- Carries the seal ring at the top of an upright quartz furnace tube. When the ring is unscrewed, tube and ring must be able to leave straight forward.
- Datum: the tube's axis and the top face of the frame's top rail.
- Rail: 100 to 160 mm behind the axis, with M8 slot nuts on lines at 115 and 145 mm.
- Seal ring: 128 mm outside, its underside 5 mm below datum. A 94 mm sleeve hangs down from it. Three M5 threads face down on a 112 mm circle at 40, 90 and 140°, where 90° is straight back.
- Vacuum pulls the ring down with 510 N on the axis, and the parts on it weigh about 30 N. The glass must not take this load.
- Number needed: 40 a year.
- Dry laboratory air, above a heater.

The tube has to leave forward, so the support can't close round it. Its nose begins 22 mm behind the axis and holds the ring from the rear only, with a 96 mm arc that clears the sleeve by 1 mm.

Milled from 6061-T6, it steps twice. The nose drops to the ring's seat, 5 mm below the rail's top, and is 8 mm thick. Between 66 and 99 mm back, behind the ring and in front of the rail, the full 25 mm is left. The tail, 12 mm thick, lies on the rail.

The nose is most stressed where it leaves the ring: 540 N × 66 mm over 159 × 8² / 6 mm³ is 21 MPa, low for this alloy.

The load also tips the tail about the rail's front edge. Four M8 screws at ±85 mm hold it down. The rear pair, 45 mm behind that edge, takes about 540 N each and the front pair a third of that. The plan widens from 146 mm at the nose to 286 mm at the tail.

The model, in CadQuery:

```python
"""Upper support."""

from math import cos, radians, sin
import cadquery as cq

CLEAR = {3: 3.4, 4: 4.5, 5: 5.5, 6: 6.6, 8: 9}
COUNTERBORE = {4: 8, 5: 10, 6: 11, 8: 14}
SINK = {m: m + 0.5 for m in COUNTERBORE}
PROFILE = 60
SLOT = 15
HALF = PROFILE / 2
POST_L = 1590
BASE_Z = 94
DECK_Z = BASE_Z + PROFILE
TOP_Z = DECK_Z + POST_L
POST_Y = 130
RING_T, FLANGE_T, BOLT_CIRCLE = 12, 8, 112
UPPER_FLANGE_D = 128
UPPER_JOINT_Z = 1751
UPPER_FIXINGS = (40, 90, 140)
SUPPORT_W = 146
SUPPORT_T = 12
SUPPORT_GAP = 96
UPPER_SUPPORT_X = 85
UPPER_NOSE_Y = 22
UPPER_FLARE_Y = (57, 154)
UPPER_TAIL_W = 286
UPPER_CRANK = (UPPER_FLANGE_D / 2 + 2, POST_Y - HALF - 1)


def polar(r, angle):
    return r * cos(radians(angle)), r * sin(radians(angle))


def mirrored(points):
    """A whole outline from its right half."""
    return [*points, *[(-x, y) for x, y in reversed(points)]]


def block(width, ys, zs):
    """A box between limits, centred across x."""
    return cq.Workplane("XY", origin=(0, ys[0], zs[0])).box(
        width, ys[1] - ys[0], zs[1] - zs[0], centered=(True, False, False)
    )


def make_upper_support():
    """Its tail lies on the top rail, z = 0, and the upper seal ring stands on its dropped nose."""
    seat, rail = UPPER_JOINT_Z - RING_T - TOP_Z, POST_Y - HALF
    bottom, back = seat - FLANGE_T, rail + PROFILE
    half = [
        (SUPPORT_W / 2, UPPER_NOSE_Y),
        (SUPPORT_W / 2, UPPER_FLARE_Y[0]),
        (UPPER_TAIL_W / 2, UPPER_FLARE_Y[1]),
        (UPPER_TAIL_W / 2, back),
    ]
    piece = (
        cq.Workplane("XY", origin=(0, 0, bottom))
        .polyline(mirrored(half))
        .close()
        .extrude(SUPPORT_T - bottom)
    )
    piece = piece.edges("|Z").filter(lambda e: abs(e.Center().y - UPPER_FLARE_Y[0]) > 1).fillet(3)
    piece = piece.edges("|Z").filter(lambda e: abs(e.Center().y - UPPER_FLARE_Y[0]) < 1).fillet(12)

    piece = piece.cut(block(UPPER_TAIL_W, (UPPER_CRANK[1], back), (bottom, 0)))
    piece = piece.cut(block(UPPER_TAIL_W, (0, UPPER_CRANK[0]), (seat, SUPPORT_T)))

    return (
        piece.copyWorkplane(cq.Workplane("XY", origin=(0, 0, seat)))
        .pushPoints([(0, 0)])
        .hole(SUPPORT_GAP, FLANGE_T)
        .copyWorkplane(cq.Workplane("XY", origin=(0, 0, seat)))
        .pushPoints([polar(BOLT_CIRCLE / 2, a) for a in UPPER_FIXINGS])
        .hole(CLEAR[5], FLANGE_T)
        .copyWorkplane(cq.Workplane("XY", origin=(0, POST_Y, SUPPORT_T)))
        .rarray(2 * UPPER_SUPPORT_X, 2 * SLOT, 2, 2)
        .cboreHole(CLEAR[8], COUNTERBORE[8], SINK[8], SUPPORT_T)
    )


result = make_upper_support()
```
